- Gives a prosthetic thumb its grip on keys, tools and smooth things. Two fingertips also land on it, close to the thumb's crown.
- Bed on the thumb tip: a flat, about 31 mm long, from a step at its lower end (the datum) up over the crown. It is up to 22 mm wide and narrows to a point at the crown. The step meets the flat at about 105°, with a 3 mm radius in the corner. The pad is bonded to it.
- The thumb's rounded outline, which the pad must complete, stands about 7 mm off the flat at the step, 9 mm at mid-length and 6 mm just below the crown.
- Load: 36 N from two fingertips, 26 N on a key.
- Touches oil, sweat and dust; wiped clean.
- 80 a year, with only simple moulds affordable.

Oily tools rule out natural rubber, so the pad is NBR. It is pressed in a mould that parts at the flat back: nearly all the shape lies in one half, and the other is a plate with one low ridge across it. The ridge, about 2.2 mm high, forms the 3 mm radius at the step; cut in the first half, that radius would need a knife-edged lip under the rubber. The pad is drawn out along the step, not square to the plate. That is still a cheap mould, which matters at 80 a year.

The outside simply continues the thumb's outline, so the rubber is up to about 9 mm thick and gives under 36 N, which spreads the force round a key or a fingertip. It runs on over the crown, because fingertips landing there would otherwise meet hard plastic.

Fourteen V grooves cross the gripping face at 1.9 mm pitch. They are 0.5 mm deep and about 0.9 mm wide at the mouth, enough to catch an edge and shallow enough to wipe clean. The upper ten stop short of the back; the lowest four run out into the bonded edge. The corner at the step has a 3 mm radius.

The part in build123d (millimetres):

```python
"""Thumb pad. Reaches over the thumb's crown, where the fingertips land.

x runs from the thumb's swing axis and z up from the hand's base: the step's corner with the flat is at x 56.5, z 88.
The gripping face looks toward -x, and the flat leans 18 degrees from z, toward +x at the crown.
"""

import math
from bisect import bisect
from itertools import accumulate
from build123d import *

RIB_PITCH = 1.9
RIB_DEPTH = 0.5
THUMB = [(36, 9.5, 39, -11, 11, 2.8), (50, 21, 50, -11.3, 11.3, 2.8), (63, 31.5, 60, -11.5, 11.5, 2.6),
         (72, 39.5, 67, -11.6, 11.6, 2.4), (82, 46.5, 72, -11.6, 11.6, 2.3), (92, 50.5, 73.5, -11, 11, 2.3),
         (103, 52, 72.5, -10.4, 10.4, 2.3), (109, 53.5, 71.5, -9.5, 9.5, 2.2), (113.5, 55.5, 70, -7.3, 7.3, 2.1),
         (116.5, 59, 67, -4, 4, 2), (117.5, 62, 64, -1, 1, 2)]
THUMB_PAD_START, THUMB_PAD_BACK, THUMB_PAD_LEAN = 88, 56.5, 18
CUT, KEEP = Mode.SUBTRACT, Mode.INTERSECT


def outline(corners, plane=Plane.XZ):
    """A sketch through corners (a, b) or (a, b, radius)."""
    with BuildSketch() as sketch:
        with BuildLine():
            Polyline([c[:2] for c in corners], close=True)
        make_face()
        for corner in corners:
            if len(corner) > 2:
                fillet(sketch.vertices().sort_by_distance((*corner[:2], 0))[0], corner[2])
    face = sketch.face()
    return plane * (face if face.normal_at().Z > 0 else -face)


def across(corners, y0, y1):
    """A side outline (x, z), drawn out from y0 to y1."""
    return Solid.extrude(outline(corners, Plane.XZ.offset(-y0)), (0, y1 - y0, 0))


def block(x0, x1, y0, y1, z0, z1):
    return Solid.make_box(abs(x1 - x0), abs(y1 - y0), abs(z1 - z0), Plane((min(x0, x1), min(y0, y1), min(z0, z1))))


def polar(r, angle):
    return r * math.cos(math.radians(angle)), r * math.sin(math.radians(angle))


def eased(rows, knots, s):
    """The row at s on curves that pass through the rows at their knots and never overshoot them."""
    rates = [[(v - u) / (t1 - t0) for u, v in zip(a, b)] for a, b, t0, t1 in zip(rows, rows[1:], knots, knots[1:])]
    inner = [[2 * p * q / (p + q) if p * q > 0 else 0 for p, q in zip(a, b)] for a, b in zip(rates, rates[1:])]
    slopes = [rates[0], *inner, rates[-1]]
    k = min(max(bisect(knots, s) - 1, 0), len(rows) - 2)
    h = knots[k + 1] - knots[k]
    t = (s - knots[k]) / h
    return [(1 - t) ** 2 * ((1 + 2 * t) * a + t * h * p) + t * t * ((3 - 2 * t) * b + (t - 1) * h * q)
            for a, b, p, q in zip(rows[k], rows[k + 1], slopes[k], slopes[k + 1])]


def even(rows, count):
    """So many rows at even steps along the surface."""
    steps = [math.hypot(b[0] - a[0], max(abs(v - u) for u, v in zip(a[1:5], b[1:5]))) for a, b in zip(rows, rows[1:])]
    knots = [0, *accumulate(steps)]
    return [eased(rows, knots, knots[-1] * k / (count - 1)) for k in range(count)]


def loop(points):
    return Wire([Edge.make_spline([Vector(p) for p in points], periodic=True, parameters=list(range(len(points) + 1)))])


def section(row, inset=0.0, count=32):
    z, x0, x1, y0, y1, fullness, cupping = (*row, 0)[:7]
    fine = []
    for degree in range(361):
        u, v = polar(1, degree)
        size = (abs(u) ** fullness + abs(v) ** fullness) ** (1 / fullness)
        x, y = u / size * ((x1 - x0) / 2 - inset), v / size * ((y1 - y0) / 2 - inset)
        fine.append(((x0 + x1) / 2 + x - cupping * max(2 * y / (y1 - y0), 0) ** 2, (y0 + y1) / 2 + y, z))
    run = [0, *accumulate(map(math.dist, fine, fine[1:]))]
    points = []
    for k in range(count):
        s = run[-1] * ((k + 3) % count) / count
        i = bisect(run, s) - 1
        points.append([a + (b - a) * (s - run[i]) / (run[i + 1] - run[i]) for a, b in zip(fine[i], fine[i + 1])])
    return loop(points)


def body(rows, inset=0.0):
    """A smooth solid along z through the rows, so far inside them."""
    return Solid.make_loft([section(row, inset) for row in even(rows, 18)])


def groove(rows, z, width, depth, x_end, inset=0.0):
    """The cutter for a V groove across the palm side of a body, up to x_end."""
    fine = even(rows, 60)
    heights = [row[0] for row in fine]
    flanks = ((z - width, inset - depth), (z, inset + depth), (z + width, inset - depth))
    waist = Solid.make_loft([section(eased(fine, heights, h), i) for h, i in flanks], ruled=True)
    return block(x_end - 40, x_end, -60, 60, z - 0.8 * width, z + 0.8 * width) - waist


def pad_zone(back, start, lean=0):
    rise, run = polar(60, lean)
    return across([(back, start, 3), (back + run, start + rise), (back - 30, start + rise), (back - 30, start + 1.5)], -20, 20)


rows = THUMB
zone = pad_zone(THUMB_PAD_BACK, THUMB_PAD_START, THUMB_PAD_LEAN)
ribs = 14
rib_end = THUMB_PAD_BACK + 3

with BuildPart() as pad:
    add(body(rows))
    add(zone, mode=KEEP)
    add([groove(rows, rows[-1][0] - 2.6 - RIB_PITCH * k, 0.9, RIB_DEPTH, rib_end) for k in range(ribs)], mode=CUT)

result = pad.part
```
